- Job: the sealing layer of the diaphragm in an air pressure regulator. Outlet air pushes up on it against a spring.
- Heights are from the floor of the body's recess, which is 46 mm in diameter. The outlet chamber opens through that floor, 40.8 mm in diameter.
- Outer edge: the cover plate's rim (37.6 to 40.3 mm diameter) has its top at 0.65 mm. The bonnet clamps from above at 2.0 mm. Both the cover plate and the body must be sealed.
- Centre: a 6 mm stud passes through. A 14 mm flange below and a plate above, flat to 24 mm diameter, clamp it.
- A 0.3 mm nylon cloth is bonded to the dry upper side and takes the tension.
- Motion: 2.5 mm down and 1 mm up.
- At 0.85 MPa it must balance about 700 N. Supply can reach 1.0 MPa.
- Air with water and mineral oil mist, −5 to 60 °C.
- 100,000 a year.

Oil mist and flexing point to NBR, compression moulded straight onto the cloth. The rubber is 0.8 mm thick, so with the cloth the web is 1.1 mm.

A flat disc would have to stretch to move 2.5 mm. From the plate to the rim, about 6.8 mm, that stroke needs 0.45 mm of extra length. A fold with 45-degree sides, about 1.6 mm high, gives 1.1 mm. Centred at 16 mm radius, it sets the effective area at 804 mm², or 684 N at 0.85 MPa.

The edge seals twice. A band over the cover plate's rim is 1.62 mm thick with the cloth and is squeezed to 1.35 mm. Outside it a bead, 2.4 mm thick, is squeezed to 2.0 mm on the body's recess and hooks behind the rim, so pressure cannot pull the edge inward. The bead stops at 22 mm radius, leaving 1 mm beside it for the rubber to bulge.

The model, in OpenSCAD:

```openscad
// Diaphragm. Its band seals on the cover plate's rim; its bead is locked behind that rim and seals on the body, with room to bulge.
// z = 0 is the web's flat underside, 0.9 mm above the floor of the body's recess

$fn = 180;

CHAMBER_R = 20.4;
DIAPHRAGM_T = 1.1;
PLY_T = 0.3;
RIM_T = 2;
SQUEEZE = 0.2;  // a share of the thickness as fitted
FOLD_R = 16;
CLAMP_R = 18.8;
BEAD_R = 22;
DIAPHRAGM_R = 22.7;
BAND_T = 1.35;  // as fitted; the band, inside the bead, seals on the cover plate's rim
RELIEF_STUD_D = 6;

function unit(v) = v / norm(v);
function turned(v, a) = [v.x * cos(a) - v.y * sin(a), v.x * sin(a) + v.y * cos(a)];

// The arc of radius r that rounds corner p between its neighbours a and b
function arc(a, p, b, r) =
    let (u = unit(p - a),
         v = unit(b - p),
         turn = atan2(cross(u, v), u * v),
         start = p - u * r * tan(abs(turn) / 2),
         spoke = sign(turn) * r * [u.y, -u.x],
         n = ceil($fn * abs(turn) / 360))
    [for (i = [0:n]) start - spoke + turned(spoke, turn * i / n)];

// A closed outline; a third number rounds that corner.
module sketch(points) {
    n = len(points);
    xy = [for (p = points) [p[0], p[1]]];
    polygon([for (i = [0:n - 1])
        each len(points[i]) == 3
            ? arc(xy[(i + n - 1) % n], xy[i], xy[(i + 1) % n], points[i][2])
            : [xy[i]]]);
}

// The diaphragm's line from its hole over the fold, h above its underside
function web(h) =
    let (foot = 2 + h * tan(22.5))
    [[RELIEF_STUD_D / 2, h],
     [FOLD_R - foot, h, 1.5 - h],
     [FOLD_R, 2 + h * sqrt(2), 1 + h],
     [FOLD_R + foot, h, 1.5 - h]];

function reversed(points) = [for (i = [len(points) - 1:-1:0]) points[i]];

r = DIAPHRAGM_R;
top = DIAPHRAGM_T - PLY_T;
band = DIAPHRAGM_T - (1 + SQUEEZE) * BAND_T;
bead = DIAPHRAGM_T - (1 + SQUEEZE) * RIM_T;

module diaphragm() {
    rotate_extrude()
        sketch([
            each web(0),
            [CLAMP_R, 0],
            [CLAMP_R + 0.3, band],
            [CHAMBER_R - 0.1, band],
            [CHAMBER_R + 0.3, bead],
            [BEAD_R - 0.3, bead],
            [BEAD_R, 0],
            [r, 0],
            [r, top],
            each reversed(web(top))
        ]);
}

diaphragm();
```
